Between the head and trunk of our toy astronaut we want a coloured suit collar. Styling wants it round the sides and back of the neck, with the front left open.

Take the neck's axis and the trunk's flat top as datum, z up, y to the back. The neck is 27 mm across and turns ±30° with the helmet, whose underside starts at z = 8 mm and reaches 19 mm to each side. The trunk's top is 60 mm wide and reaches 22 mm forward and 21.5 mm back. Its wall is 2 mm thick and splits along y = 0; on that seam it has two 2.6 mm holes at x = ±21.5. The collar is put on when the head is already closed, and both are then laid into the trunk's back half.

It must not rub on neck or helmet, and a child must not be able to pull it off. Indoor use; 100,000 a year.

A horseshoe answers the styling and slides on from behind. Its opening is 28.8 mm wide, so the 27 mm neck passes and then turns with 0.9 mm to spare on each side.

It is moulded in coloured ABS. As a solid block 7.5 mm high it would sink and cool slowly, so it is hollow from below, with a 2 mm top and side walls 1.7 mm thick at the foot. The sides lean 3°, and a 1.2 mm radius softens the upper edge.

Two 3.4 mm pegs drop 2.8 mm below the underside into the holes on the trunk's seam. They stop the collar from turning with the head. The top ends 0.5 mm under the helmet, so the collar can rise by only about that much, far less than the pegs' length. Upward it is trapped without glue or screws. Each peg runs up to the top wall, where a 0.5 mm radius strengthens its root. The top may sink slightly over it, where the wider part of the helmet overhangs.

Against a pull to the back only the pegs hold the collar. Plain 2.4 mm pegs would be too weak: each would stand free in the hollow for 5.5 mm between the top wall and the trunk. Toys are tested with pulls of up to 90 N. Half of that on each peg would give at least 45 × 5.5 = 248 N mm at its 2.57 mm root, or about 150 MPa, while ABS yields at about 40 MPa. Both pegs would give way at about 24 N, and a child could pull the collar off.

So a cross of 1.3 mm ribs runs through each peg, from the top wall down to the underside. One rib joins the two side walls; the other reaches 4.5 mm to the front and to the back of the peg's axis. Where the first meets the outer side wall, 1.3 mm against 1.7 mm, a faint sink line may show on the collar's side. The peg then bends only from the underside to the middle of the trunk's wall: over 1 mm, or 1.5 mm when the collar is raised. A pull at one side of the collar puts nearly all 90 N on one peg, which makes 90 × 1.5 = 135 N mm. A 3 mm peg would bear that at about 48 MPa, so the pegs are 3.4 mm thick, which brings it to about 33 MPa. At the top wall, 5.5 mm higher, the same pull makes 90 × 7 = 630 N mm, and the 9 mm long rib alone carries it at about 36 MPa.

The trunk's designer is asked to widen the two holes on the seam from 2.6 to 3.6 mm.

The part in CadQuery (millimetres):

```python
"""Collar. A horseshoe round the neck, open to the front; its two pegs stand in the torso's seam.
Heights count from the floor under the standing toy: the trunk's top lies at z = 333."""

import math
import cadquery as cq

TRUNK_TOP = 333
WALL = 2
RIB = 1.3
DRAFT = 1
PIN_DRAFT = 0.6
CORNER = WALL / 2
ROOT_CORNER = 0.5
COLLAR, COLLAR_TOP, COLLAR_PEGS, COLLAR_PEG_D = ((14.4, 14.4, 14), (14.4, -14, 2), (23, -14, 5), (27.5, 2, 12), (20, 20.5, 12)), 340.5, (-21.5, 21.5), 3.4  # the trunk's holes must be 0.2 wider than the pegs
CROSS_RIB, LONG_RIB = (15.5, 25.5), 4.5  # through each peg: from side wall to side wall, and so far to its front and back


def outline(corners, z, inset=0):
    """A closed wire through counterclockwise corners (x, y, radius), moved inward by inset."""
    points = [cq.Vector(x, y) for x, y, _ in corners]
    arcs = []
    for k, point in enumerate(points):
        a = (point - points[k - 1]).normalized()
        b = (points[(k + 1) % len(points)] - point).normalized()
        out_a, out_b = cq.Vector(a.y, -a.x), cq.Vector(b.y, -b.x)
        radius = math.copysign(corners[k][2], a.cross(b).z)  # negative in a hollow corner
        centre = point - (out_a + out_b) * (radius / (1 + out_a.dot(out_b)))
        arcs.append([(centre + out * (radius - inset)).toTuple()[:2] for out in (out_a, (out_a + out_b).normalized(), out_b)])
    wire = cq.Workplane("XY", origin=(0, 0, z)).moveTo(*arcs[-1][-1])
    for start, middle, end in arcs:
        wire = wire.lineTo(*start).threePointArc(middle, end)
    return wire.close().val()


def slab(corners, z0, z1, draft=DRAFT, inset=0):
    """An outline, true to size at z0, drawn to z1 and narrowing on its way."""
    far_inset = inset + (z1 - z0) * math.tan(math.radians(draft))
    return cq.Workplane(cq.Solid.makeLoft([outline(corners, z0, inset), outline(corners, z1, far_inset)], True))


def rooted(feature, z, radius=ROOT_CORNER):
    """A boss or rib with a radius round its root, where it runs up into a flat wall at that height."""
    size = feature.val().BoundingBox()
    face, margin = z + radius / 50, radius + 0.2
    plate = cq.Workplane("XY", origin=(size.center.x, size.center.y, face)).box(
        size.xlen + 2 * margin, size.ylen + 2 * margin, 0.3, centered=(True, True, False)
    )
    root = cq.selectors.BoxSelector(
        (size.xmin - 0.1, size.ymin - 0.1, face - 0.01), (size.xmax + 0.1, size.ymax + 0.1, face + 0.01)
    )
    return feature.union(plate).edges(root).fillet(radius)


def rib(x, width, length, z0, z1):
    """A rib centred on (x, 0), true to size at z0 and widening toward z1."""
    growth = 2 * (z1 - z0) * math.tan(math.radians(PIN_DRAFT))
    return (
        cq.Workplane("XY", origin=(x, 0, z0))
        .rect(width, length)
        .workplane(offset=z1 - z0)
        .rect(width + growth, length + growth)
        .loft(ruled=True)
    )


def peg(x, d, z0, z1):
    """A round peg, d across at z0, widening toward z1."""
    length = z1 - z0
    cone = cq.Solid.makeCone(d / 2, d / 2 + length * math.tan(math.radians(PIN_DRAFT)), length)
    # the seam is turned clear of the ribs
    return cq.Workplane(cone).rotate((0, 0, 0), (0, 0, 1), math.degrees(math.atan2(0.8, 0.6))).translate((x, 0, z0))


def both_sides(corners):
    """An outline from its right half."""
    return [*corners, *((-x, y, r) for x, y, r in reversed(corners))]


under = TRUNK_TOP + 0.05
collar = slab(both_sides(COLLAR), under, COLLAR_TOP, 3).faces(">Z").edges().fillet(1.2)
hollow = (
    slab([(x, y, max(r, 3)) for x, y, r in both_sides(COLLAR)], under, COLLAR_TOP - WALL, inset=1.7)
    .faces(">Z")
    .edges()
    .fillet(CORNER)
)
collar = collar.cut(hollow)

for x in COLLAR_PEGS:  # the ribs brace each peg down to the underside
    long_rib = rib(x, RIB, 2 * LONG_RIB, under, COLLAR_TOP - 1)
    cross_rib = rib(math.copysign(sum(CROSS_RIB) / 2, x), CROSS_RIB[1] - CROSS_RIB[0], RIB, under, COLLAR_TOP - 1)
    collar = collar.union(rooted(long_rib, COLLAR_TOP - WALL)).union(cross_rib)
for x in COLLAR_PEGS:
    collar = collar.union(rooted(peg(x, COLLAR_PEG_D, under - 2.8, COLLAR_TOP - 1), COLLAR_TOP - WALL))

result = collar
```
